A robot's 0.4 kg battery pack hangs by two screwed ears in a bay that is open below. Between the pack and the bay's roof is a gap. This part fills it, so that the pack neither rattles nor strikes the roof when a parcel lands upside down.

Plan positions from the middle of the bay, along its length; mm.

- Gap between pack and roof: 1.0.
- The pack's long edges are rounded; its flat top is 18.6 wide and about 132 long.
- A connector passes through the roof. Its opening begins at 36.9 toward one end, and nothing may get into it.
- The part goes into the bay before the pack, from below, and must stay up by itself.
- The pack is changed perhaps once in the robot's life.
- 200,000 a year.

The gap is 1 mm, and pack and bay both vary, so the filler has to be soft. I use a foam sheet 1.5 mm thick, which the pack squeezes by a third when its screws are tightened. That preload stops the rattle, and the foam spreads the pack's weight in a fall on the roof.

The outline is a strip of 18 x 68 mm, cut on a steel-rule die. The width stays on the 18.6 mm flat of the pack, since foam over the rounded edges would carry less and less, and from 3 mm out nothing. The length puts its end at 34 mm from the bay's middle, 2.9 mm short of the connector's opening. A strip laid by hand needs that much: 0.5 mm on the cut end and 1 mm on the laying still leave 1.4 mm, whereas a strip of 72 mm could reach 0.6 mm into the opening. It is symmetrical, so it cannot be fitted the wrong way round.

Corners have a 2 mm radius, so they do not lift. The strip is glued to the roof and stays there when the pack is changed.

The part in build123d (millimetres):

```python
"""Battery pad. Foam between the cells and the bay's roof"""

from build123d import *

DRAFT = 0.6  # on every wall over 3 deep
THIN_FOAM = 1.5


def upward(face):
    return face if face.normal_at().Z > 0 else Face(Wire([e.reversed() for e in reversed(face.outer_wire().order_edges())]), face.inner_wires())


def outline(*points, r=0):
    """A closed outline through corners (x, y) or (x, y, radius); a list [x, y] is a point on an arc between its neighbours."""
    corners = [p for p in points if not isinstance(p, list)]
    edges = []
    for k, p in enumerate(points):
        if not isinstance(p, list):
            q = points[(k + 1) % len(points)]
            edges.append(Edge.make_three_point_arc(p[:2], q, points[(k + 2) % len(points)][:2]) if isinstance(q, list) else Edge.make_line(p[:2], q[:2]))
    face = Face(Wire(edges))
    for p in corners:
        if radius := p[2] if len(p) > 2 else r:
            face = face.fillet_2d(radius, [face.vertices().sort_by_distance((*p[:2], 0))[0]])
    return upward(face)


def rect(x0, x1, y0, y1, r=0):
    (x0, x1), (y0, y1) = sorted((x0, x1)), sorted((y0, y1))
    return outline((x0, y0), (x1, y0), (x1, y1), (x0, y1), r=r)


def drafted(face, z0, z1, draft=None):
    """The prism of an outline that has its size at z0 and narrows toward z1."""
    draft = (DRAFT if abs(z1 - z0) > 3.001 else 0) if draft is None else draft
    prism = Solid.extrude(face.moved(Pos(0, 0, z0)), (0, 0, z1 - z0))
    sides = [f for f in prism.faces() if abs(f.normal_at().Z) < 0.5]
    return prism.draft(sides, Plane((0, 0, z0), z_dir=(0, 0, z1 - z0)), draft) if draft else prism


def boss(faces, z0, z1, draft=None, on=Plane.XY, mode=Mode.ADD):
    """Extrudes outlines from their root at z0 to z1, with draft."""
    add([drafted(f, z0, z1, draft).moved(on.location) for f in (faces if isinstance(faces, list) else [faces])], mode=mode)


with BuildPart() as pad:
    boss(rect(-9, 9, -34, 34, 2), 0, THIN_FOAM)  # laid by hand, so it ends 2.9 short of the connector's opening

result = pad.part
```
